In a two-stage air actuator this piston lifts a valve stem by 0.45 mm, passes its push to a second piston above and feeds air to both stages, a million times a year at 4.1 to 6.2 bar and 150 °C. From the stem's top face, valve shut, it meets: the stem's M3 stud, 5 mm long; a 5 mm bore from 1.9 to 10.7; an air chamber above 11.1, with a 24 mm cylinder from 12.3 to 18.9, vented at 18.1; a 5 mm bore in a fixed partition from 19.4 to 22.6; and the upper piston's underside at 24.2, where air arrives through a central 1.6 mm hole and must also spread sideways. All three bores need sealing. It carries up to 265 N down when shut and about 430 N up when open, and must be held from above while the stem is screwed in; 3,000 a year.

Piston and rod are one turned piece of 6061-T6, hard anodised for wear, so no joint between them can leak or loosen. The disc is 23.8 mm across and 4 mm thick, its underside at 13.1. The rod is 4.9 mm and ends square at 24.2, where it simply butts on the upper piston.

Three grooves take O-rings: one of 1.5 mm cord on the disc and two of 1 mm cord on the rod, at 8.9 and 20.7, which stay inside their bores through the stroke.

A 1.6 mm hole runs down from the top to a 1.2 mm cross hole just under the disc. A slot 1 mm wide across the top end lets air out to the upper stage and takes a screwdriver during assembly.

The weakest section is the upper rod groove, 3.3 mm outside and 1.6 mm inside: 430 / 6.5 = 66 MPa. The M3 thread is tapped 5.8 mm deep from below.

The part in OpenSCAD (millimetres):

```openscad
// Lower piston, upright as fitted. z = 0 is the underside of the disc, 13.1 above the stem's top face.

$fn = 96;
eps = 0.01;

M3 = 3;
M3_P = 0.5;
EDGE = 0.2;
DRILL_POINT = 0.18;  // height of a 140 degree point for each mm of diameter
STROKE = 0.45;
LEDGE_Z = 30;
FOIL_T = 0.1;
FOILS = 2;
DOME_H = 0.65;
DOME_PRELOAD = 0.05;  // left at full lift
BUTTON_H = 3;
BUTTON_Z = LEDGE_Z + DOME_H + FOILS * FOIL_T - DOME_PRELOAD - STROKE;
HOUSING_Z = 47.8;
BONNET_Z = LEDGE_Z + FOILS * FOIL_T;
GUIDE_H = 6.6;
BORE = 24;
ROD_BORE = 5;
PISTON_D = BORE - 0.2;
ROD_D = ROD_BORE - 0.1;
PISTON_GROOVE = 21.35;
ROD_GROOVE = 3.3;
BIG_GROOVE_W = 2;
ROD_GROOVE_W = 1.4;
FLOOR_T = 3.6;
HOUSING_STEP = 10.2;
PARTITION_Z = HOUSING_Z + HOUSING_STEP;
PARTITION_H = 4.9;
POCKET_H = 2.3;
STEM_Z = BUTTON_Z + BUTTON_H - POCKET_H;
OVERTRAVEL = 0.3;
HEAD_H = BONNET_Z + GUIDE_H + OVERTRAVEL - STEM_Z;
COLLAR_H = 2;
TAP_DEPTH = 5.8;
CORE_DEPTH = 6.6;
STEM_H = HEAD_H + COLLAR_H;
PISTON_H = 4;
LOWER_GAP = 0.8;
UPPER_GAP = 0.4;
AIR_D = 1.6;
CROSS_D = 1.2;
CROSS_Z = -1;
SLOT_W = 1;
SLOT_H = 1.2;
LOWER_Z = HOUSING_Z + FLOOR_T + LOWER_GAP;
UPPER_Z = PARTITION_Z + PARTITION_H + UPPER_GAP;
LOWER_ROD_L = LOWER_Z - STEM_Z - STEM_H;
LOWER_RING = -4.2;
MID_ROD_L = UPPER_Z - LOWER_Z;
MID_RING = 7.6;

// Revolves a half section of (diameter, z) points about z.
module turned(profile) {
    rotate_extrude()
        polygon([for (p = profile) [p[0] / 2, p[1]]]);
}

// Half section of a ring groove, open to the outside.
module ring_groove(d, width, z) {
    translate([d / 2, z - width / 2])
        square([(BORE - d) / 2, width]);
}

// Blind hole with a 140 degree point, down from the origin.
module drilled(d, depth) {
    turned([[0, eps], [d, eps], [d, -depth], [0, -depth - DRILL_POINT * d]]);
}

module body() {
    rotate_extrude()
        difference() {
            polygon([
                [0, -LOWER_ROD_L],
                [ROD_D / 2 - EDGE, -LOWER_ROD_L],
                [ROD_D / 2, -LOWER_ROD_L + EDGE],
                [ROD_D / 2, 0],
                [PISTON_D / 2 - EDGE, 0],
                [PISTON_D / 2, EDGE],
                [PISTON_D / 2, PISTON_H - EDGE],
                [PISTON_D / 2 - EDGE, PISTON_H],
                [ROD_D / 2, PISTON_H],
                [ROD_D / 2, MID_ROD_L - EDGE],
                [ROD_D / 2 - EDGE, MID_ROD_L],
                [0, MID_ROD_L]
            ]);
            ring_groove(PISTON_GROOVE, BIG_GROOVE_W, PISTON_H / 2);
            ring_groove(ROD_GROOVE, ROD_GROOVE_W, LOWER_RING);
            ring_groove(ROD_GROOVE, ROD_GROOVE_W, MID_RING);
        }
}

// its rod passes the partition and butts on the upper piston inside the upper air chamber, so each piston finds its own bores
difference() {
    body();

    translate([0, 0, -LOWER_ROD_L]) {
        rotate([180, 0, 0])
            drilled(M3 - M3_P, CORE_DEPTH);
        translate([0, 0, -eps])
            cylinder(d = M3, h = TAP_DEPTH + eps);
    }

    translate([0, 0, MID_ROD_L]) {
        drilled(AIR_D, MID_ROD_L - CROSS_Z + AIR_D / 2);
        cube([BORE, SLOT_W, 2 * SLOT_H], center = true);  // feeds the upper chamber, and takes a screwdriver
    }

    translate([0, 0, CROSS_Z])
        rotate([0, 90, 0])
            cylinder(d = CROSS_D, h = BORE, center = true);
}
```
